A robot vacuum rests its nose on one small swivelling roller, and hair winds round it. Please design the fork that carries the roller. The customer must be able to pull it out by hand, clean it and push it back.

Datum: the swivel axis, z up from the floor, robot driving toward −x.

- Chassis well: at least 32 diameter, with a flat roof at z 22. It opens in the chassis's underside at z 9, which lifts the nose over anything higher.
- Swivel socket above the roof: bore 7.46 at z 22, narrowing to 7.25 at z 32, open above.
- Roller: 16 diameter, 12 wide, crowned to 13.6 at its edges, on a steel pin 2 × 28. It stands on the floor.

The fork turns endlessly and must trail by itself. It carries 4 N at rest; allow 100 N when someone leans on the nose. Sills up to 10 mm high must not catch it. Floors are dusty and sometimes damp. 100,000 a year.

Acetal slides well on the chassis and springs back after bending, so one moulding can be fork, bearing and snap.

The stem is slit into two prongs 13 mm long. Their beads measure 7.8 mm across and catch above the 7.25 mm end of the socket, so each prong bends only about 0.28 mm, under 1 % strain. The beads go in on a 25° slope and come out on one of 35°.

The fork's load goes through a ring 10 mm across and 0.5 mm high round the stem; 100 N on its 35 mm² is 3 MPa on average. The rest of the 31 mm disc stays off the roof, so friction acts on a short lever and a 5 mm trail can steer it.

A rim and two cheeks hold the pin; the cheeks leave the roller about 0.3 mm a side. Ahead of the roller the lower edge slopes from 3 mm up to about 9.5 mm above the floor, at 24°. It thus begins above the chassis's underside, so a sill that passes under the chassis meets the slope and not the rim.

CAD program (build123d, mm):

```python
"""Caster fork."""

from math import cos, radians, sin, tan
from build123d import *

WALL = 2
THIN = 1.6
DRAFT = 1
RIB_DRAFT = 0.6
FLOOR_Z = 9
CASTER_TRAIL = 5
CASTER_D = 16
CASTER_W = 12
FORK_D, FORK_TOP, STEM_D, STEM_TOP = 31, 22, 7, 32
BEAD_R, BEAD_W, BEAD_Z, STEM_SLIT, STEM_BORE = 3.9, 4, STEM_TOP + 1, 2.2, 3.6  # the split stem snaps in, and pulls out for cleaning
FORK_SKID = [(-FORK_D / 2 - 1, FLOOR_Z + 1), (-1, 3)]  # its lower edge rides up a sill
ADD, CUT, KEEP = Mode.ADD, Mode.SUBTRACT, Mode.INTERSECT
ON_FLOOR = (Align.CENTER, Align.CENTER, Align.MIN)


def polar(r, angle, x=0, y=0):
    return (x + r * cos(radians(angle)), y + r * sin(radians(angle)))


def anticlockwise(points):
    area = sum(x0 * y1 - x1 * y0 for (x0, y0), (x1, y1) in zip(points, [*points[1:], points[0]]))
    return list(points) if area > 0 else list(reversed(points))


def outline(points, plane=Plane.XY, corner=0):
    with BuildSketch(plane) as sketch:
        Polygon(*anticlockwise(points), align=None)
        if corner:
            fillet(sketch.vertices(), corner)
    return sketch.sketch


def tapered(sketch, height, draft=DRAFT, mode=ADD, both=False):
    """Extrudes a sketch along +x, -y or +z, its sides leaning in by the draft; both: on the left side too."""
    solids = []
    for face in sketch.faces():
        way = face.normal_at()
        way *= 1 if (way.X - way.Y + way.Z) * height > 0 else -1
        solid = Solid.extrude(face, way * abs(height))
        if draft:
            sides = [f for f in solid.faces() if abs(f.normal_at().dot(way)) < 0.5]
            solid = solid.draft(sides, Plane(face.center(), z_dir=way), draft)
        solids += [solid, solid.mirror(Plane.XZ)] if both else [solid]
    add(solids, mode=mode)


def prism(points, z0, z1, draft=RIB_DRAFT, mode=ADD, both=False, corner=0):
    """An outline at z0 that narrows toward z1."""
    tapered(outline(points, Plane.XY.offset(z0), corner), z1 - z0, draft, mode, both)


def block(x0, x1, y0, y1, z0, z1, draft=RIB_DRAFT, mode=ADD, both=False, corner=0):
    prism([(x0, y0), (x1, y0), (x1, y1), (x0, y1)], z0, z1, draft, mode, both, corner)


def across(points, y0, y1, draft=0, mode=ADD, both=False):
    """An outline in x and z, carried from y0 to y1."""
    tapered(outline(points, Plane.XZ.offset(-y0)), y0 - y1, draft, mode, both)


def pegs(places, d, z0, z1, draft=RIB_DRAFT, mode=ADD):
    """Round posts or holes, d across at their tip z1 and wider at z0."""
    tip, root = d / 2, d / 2 + abs(z1 - z0) * tan(radians(draft))
    with Locations([(x, y, min(z0, z1)) for x, y in places]):
        if draft:
            Cone(*((root, tip) if z1 > z0 else (tip, root)), abs(z1 - z0), align=ON_FLOOR, mode=mode)
        else:
            Cylinder(tip, abs(z1 - z0), align=ON_FLOOR, mode=mode)


def turned(profile, start=0, arc=360, x=0, mode=ADD, blend=()):
    """Revolves an outline in r and z about an upright axis; blend: (corner's number, radius)."""
    with BuildSketch(Plane((x, 0, 0), x_dir=polar(1, start), z_dir=polar(1, start - 90))) as section:
        Polygon(*anticlockwise(profile), align=None)
        for k, radius in blend:
            fillet(section.vertices().sort_by_distance(profile[k])[0], radius)
    revolve(section.sketch, Axis((x, 0, 0), (0, 0, 1)), arc, mode=mode)


def rod(start, way, d, length, mode=ADD):
    with Locations(Plane(start, z_dir=way)):
        Cylinder(d / 2, length, align=ON_FLOOR, mode=mode)


def cove(part, radius, where=lambda point: True, longer=0):
    """Rounds those sharp inside corners of a part whose middles lie where asked"""
    sides = {}
    for face in part.faces():
        for edge in face.edges():
            sides.setdefault(edge, []).append(face)
    corners = []
    for edge, faces in sides.items():
        if len(faces) == 2 and edge.length > longer and where(middle := edge @ 0.5):
            a, b = (face.normal_at(middle) for face in faces)
            if a.get_angle(b) > 50 and a.cross(edge % 0.5).dot(b) > 0:
                corners.append(edge)
    fillet(corners, radius)


O = [(0, 0)]

top, low, cheek = FORK_TOP - 0.5, FORK_SKID[1][1], CASTER_W / 2 + 0.3
with BuildPart() as fork:
    turned([(0, top), (FORK_D / 2 - 0.3, top), (FORK_D / 2, low), (FORK_D / 2 - THIN, low), (FORK_D / 2 - THIN - 0.3, top - WALL), (0, top - WALL)], blend=[(1, 1.5)])
    with BuildPart():
        block(-FORK_D, FORK_D, cheek - 0.15, cheek + 1.8, top - 1, low, both=True)
        pegs(O, FORK_D - THIN, low, top, 0, KEEP)
    cove(fork.part, 0.8)
    across([*FORK_SKID, (FORK_SKID[0][0], low)], -FORK_D, FORK_D, mode=CUT)
    pegs(O, STEM_D + 3, top - 1, FORK_TOP)
    # Split stem; its beads go in at 25 degrees and come out at 35
    r, tip = STEM_D / 2 - 0.05, BEAD_Z + 2
    pegs(O, 2 * r - 0.1, top, tip)
    with BuildPart():
        turned([(0, BEAD_Z - 1), (BEAD_R - 0.7, BEAD_Z - 1), (BEAD_R, BEAD_Z), (BEAD_R, BEAD_Z + 0.3), (BEAD_R - 0.8, tip), (0, tip)])
        block(-BEAD_W / 2, BEAD_W / 2, -STEM_D, STEM_D, STEM_TOP - 1, tip + 1, 0, KEEP)
    pegs(O, STEM_BORE, tip, top, mode=CUT)
    block(-STEM_D, STEM_D, -STEM_SLIT / 2, STEM_SLIT / 2, tip + 0.1, FORK_TOP, mode=CUT)
    rod((CASTER_TRAIL, -20, CASTER_D / 2), (0, 1, 0), 1.95, 40, CUT)

result = fork.part
```
